The foot of a walking robot tilts two ways about a small block with two crossed pins. Please design that block.

Put the datum on the pitch axis, which runs along x. The roll axis runs along y, 12 mm lower. Both pins are 8 mm, ground, with a groove 7.4 mm across and 3.4 wide at mid-length, and each must be fixed in the block. The pitch pin turns in the shin's fork, whose bush flanges face the block at x = ±10. The roll pin turns in the foot's bearing block, whose flanges face it at y = ±17.1. That bearing block's base lies 10 mm under the roll axis.

Pitch travel is 70 degrees in all, and roll is 25 each way. With one foot loaded and both ankle rods pulling, the pins carry about 2 kN. Indoors, some dust. Make 40 a year.

Two bores at right angles, only 12 mm apart, leave 4 mm of metal between them. I take 7075 and mill it from solid. On the pitch pin, the groove takes 3.4 mm from the 19.8 that bear, and 2 kN over 8 x 16.4 mm is 15 MPa.

The block is 19.8 mm wide and 34 long, so it has 0.1 mm of play at each bush flange. Its underside is rounded to 8 mm radius about the roll axis. It keeps 2 mm above the foot's base at every roll angle.

An M3 set screw locks each pin, bearing in the pin's groove. The roll pin's screw enters from one side, which leans only 14 degrees there. The pitch pin's enters from one end, where the block's top slopes away at 38 degrees. A drill would wander on that slope, so a 7 mm wide spot face is milled first, 8 mm from the axis. That leaves 4 mm of thread for the screw.

CAD program (build123d, mm):

```python
"""Ankle cross. The origin is on the pitch axis."""

import math
from build123d import *

ANKLE_DROP = 12
YOKE_GAP = 11
PIN_D = 8
BUSH_FLANGE = 1
CROSS_X, CROSS_Y, CROSS_R = YOKE_GAP - BUSH_FLANGE - 0.1, 17, 8
SPOT_FACE_R = 3.5  # milled into the cross's slope, so that the set screw's drill starts square
ACROSS = {"x": Plane.YZ, "y": Plane(origin=(0, 0, 0), x_dir=(1, 0, 0), z_dir=(0, -1, 0)), "z": Plane.XY}  # sketches show (y, z), (x, z), (x, y)
ALONG = {"x": Vector(1, 0, 0), "y": Vector(0, 1, 0), "z": Vector(0, 0, 1)}
CUT = Mode.SUBTRACT


def belt(*wheels):
    """The outline taut round (u, v, radius), counter-clockwise; a negative radius is a hollow."""
    runs, edges = [], []
    for (u0, v0, r0), (u1, v1, r1) in zip(wheels, wheels[1:] + wheels[:1]):
        lean = (r0 - r1) / math.hypot(u1 - u0, v1 - v0)
        heading = math.atan2(v1 - v0, u1 - u0) - math.acos(lean if abs(lean) < 1 - 1e-9 else math.copysign(1, lean))
        out = Vector(math.cos(heading), math.sin(heading))
        runs.append((Vector(u0, v0) + out * r0, Vector(u1, v1) + out * r1, Vector(-out.Y, out.X)))
    for (start, end, way), (following, _, _) in zip(runs, runs[1:] + runs[:1]):
        if (end - start).length > 1e-6:
            edges.append(Edge.make_line(start, end))
        if (following - end).length > 1e-6:
            edges.append(Edge.make_tangent_arc(end, way, following))
    return Face(Wire(edges))


def discs(centres, d):
    return [Face(Wire.make_circle(d / 2, Plane(origin=(*c, 0)))) for c in centres]


def prism(sketch, axis, start, end, mode=Mode.ADD):
    """Extrudes a sketch, or several, from start to end along the axis."""
    faces = [f for s in (sketch if isinstance(sketch, list) else [sketch]) for f in s.faces()]
    there = Location(ALONG[axis] * start) * ACROSS[axis].location
    extrude([f.moved(there) for f in faces], amount=abs(end - start), dir=ALONG[axis] * math.copysign(1, end - start), mode=mode)


def holes(axis, centres, d, start, end):
    prism(discs(centres, d), axis, start, end, CUT)


with BuildPart() as cross:
    prism(belt((0, -ANKLE_DROP, CROSS_R), (CROSS_X - 1, -5, 1), (CROSS_X - 1, CROSS_R - 1, 1), (1 - CROSS_X, CROSS_R - 1, 1), (1 - CROSS_X, -5, 1)), "y", -CROSS_Y, CROSS_Y)
    prism(belt((0, 0, CROSS_R), (-CROSS_Y, -3, 0), (-CROSS_Y, -ANKLE_DROP - CROSS_R, 0), (CROSS_Y, -ANKLE_DROP - CROSS_R, 0), (CROSS_Y, -3, 0)), "x", -CROSS_X, CROSS_X, Mode.INTERSECT)
    holes("x", [(0, 0)], PIN_D, -CROSS_X, CROSS_X)
    holes("y", [(0, -ANKLE_DROP)], PIN_D, -CROSS_Y, CROSS_Y)
    holes("x", [(0, -ANKLE_DROP)], 3, 0, CROSS_X)  # a set screw locks each pin
    holes("y", [(0, 0)], 3, -CROSS_Y, 0)
    prism(belt((0, 0, SPOT_FACE_R), (0, CROSS_R, SPOT_FACE_R)), "y", -CROSS_Y, -CROSS_R, CUT)

result = cross.part
```
